Wanted: the stator iron for a small, fast, three-phase brushless motor with a two-pole magnet. It runs at 48,000 rpm, so the field alternates at 800 Hz.

It sits in an aluminium tower with a bore of 70.00 mm, against a shoulder of 33.5 mm inside radius. There are 25 mm of length for it. It may not slip under 0.1 N m with both parts at 90 °C; the tower may be heated to 120 °C for assembly. Through the middle passes a plastic can of 29.9 mm diameter, which must stay free. Expect a peak field of about 0.5 T at the can.

The winding carries 7.5 A in bundles of 0.4 mm strands, laid in from the bore. The motor runs in air and is impregnated after winding. Quantity: 1,000 a year.

At 800 Hz, eddy currents rule out solid iron. The core is a bonded stack of stamped NO20 sheets, 0.2 mm thick: about 120 of them, with some 8 µm of bond in each joint, make 25 mm, so 96% of the length is iron.

Twelve slots suit three phases and two poles. Each tooth is 3 mm wide and gathers the flux of a 7.9 mm pitch, so it sees 0.5 × 7.9/(3 × 0.96) = 1.4 T. The ring behind the slots is 7 mm thick and carries half a pole's flux: 0.5 × 15.1/(7 × 0.96) = 1.1 T. Both stay below saturation. Each slot offers about 94 mm², and its 2 mm mouth lets the strands in one after another.

The bore is 30.2 mm, 0.15 mm per side off the can.

The outside is ground to 70.08 mm for a shrink fit. From 20 to 90 °C the aluminium outgrows the steel by 11×10⁻⁶ × 70 × 70 = 0.054 mm, so 0.026 mm of grip remains. At 120 °C the tower opens by 0.16 mm and the core drops in.

The part in build123d (millimetres):

```python
"""Motor core."""

from build123d import *

CORE_SHRINK = 0.08
CAN_R = 15
CORE_R = 35
CORE_H = 25
SLOT_R = (17.5, 28)
SLOTS = 12
TOOTH = 3
CUT = Mode.SUBTRACT


def slots(liner=0):
    with BuildSketch() as sketch:
        Circle(SLOT_R[1] - liner)
        Circle(SLOT_R[0] + liner, mode=CUT)
        with PolarLocations(CORE_R / 2, SLOTS):
            Rectangle(CORE_R, TOOTH + 2 * liner, mode=CUT)
    return sketch.sketch


stock = 0

with BuildPart() as core:
    with BuildSketch():
        Circle(CORE_R + CORE_SHRINK / 2 + stock)
        Circle(CAN_R + 0.1, mode=CUT)
        add(slots(), mode=CUT)
        with PolarLocations(SLOT_R[0], SLOTS, 180 / SLOTS):
            Rectangle(6, 2, mode=CUT)
    extrude(amount=CORE_H)

result = core.part
```
